- A small generator's laminated stator is pressed into a housing. This part keeps it from creeping out.
- Datum: the stator's outer end face, on its axis.
- Stator: 220 across; its face stands 0.3 proud of the housing's.
- Housing: cast aluminium A356, bored 0.09 smaller than the stator, with a shoulder behind it; a flat ring face from 222 to 260 across, with four M6 threads, 15 deep, on a circle of 238, at 45° to the upright.
- The winding's end turns, 186 across, stand 14 out of the stator. An insulating sheet round them, 188 across, lies on the face.
- Load: vibration, and about 4 N m of torque. The press fit takes most of it when cold, but can't be counted on at 60 °C.
- Air up to about 60 °C. 60 a year.

The press fit does the work only while it is cold. From 20 to 60 °C the aluminium housing grows about 0.084 more than the steel stator (9.5 millionths per degree x 220 x 40), and hardly anything is left of the 0.09. This part then has to hold the torque as well as stop the creep, by pressing the stator against the housing's shoulder.

At a friction of 0.1 and a radius of 106, 4 N m takes about 380 N. One M6 tightened to 6 N m pulls about 5,000 N, and over half of that lands on the stator. A flat ring is enough, cut by laser from 4 mm S235 and zinc plated.

Its outside is 260, flush with the housing. Its bore is 204, so it laps the stator's edge by 8 mm all round and stays 8 mm clear of the insulating sheet and 9 mm clear of the end turns. Wires can leave the winding through that space.

The stator stands 0.3 proud, so the ring touches it before it meets the housing, and the four M6 always press on the laminations. The holes are 6.6. Through 4 mm, an M6 x 16 screw leaves 12 in the thread and does not reach the bottom.

The model, in build123d:

```python
"""Pilot clamp."""

import math
from build123d import *

PILOT_D = 220
PILOT_CIRCLE = 238
ADD, CUT = Mode.ADD, Mode.SUBTRACT
X, Y, Z = Vector(1, 0, 0), Vector(0, 1, 0), Vector(0, 0, 1)
WAY = {"X": X, "Y": Y, "Z": Z}
CENTRE = ((0, 0),)


def polar(r, degrees):
    return r * math.cos(math.radians(degrees)), r * math.sin(math.radians(degrees))


def circle_of(d, count, start=0):
    return [polar(d / 2, start + 360 * i / count) for i in range(count)]


def plane_at(axis, at):
    return {"X": Plane.YZ.offset(at), "Y": Plane.XZ.offset(-at), "Z": Plane.XY.offset(at)}[axis]


def rounds(axis, a, b, d, centres=CENTRE, bore=0, mode=ADD):
    with BuildSketch(plane_at(axis, min(a, b))) as sketch:
        with Locations(*centres):
            Circle(d / 2)
            if bore:
                Circle(bore / 2, mode=CUT)
    extrude(sketch.sketch, abs(b - a), dir=WAY[axis], mode=mode)


def drill(axis, a, b, d, centres=CENTRE):
    rounds(axis, a, b, d, centres, mode=CUT)


PILOT_HOLES = circle_of(PILOT_CIRCLE, 4, 45)

with BuildPart() as part:
    rounds("X", -4, 0, 260, bore=PILOT_D - 16)
    drill("X", -4, 0, 6.6, PILOT_HOLES)

result = part.part
```
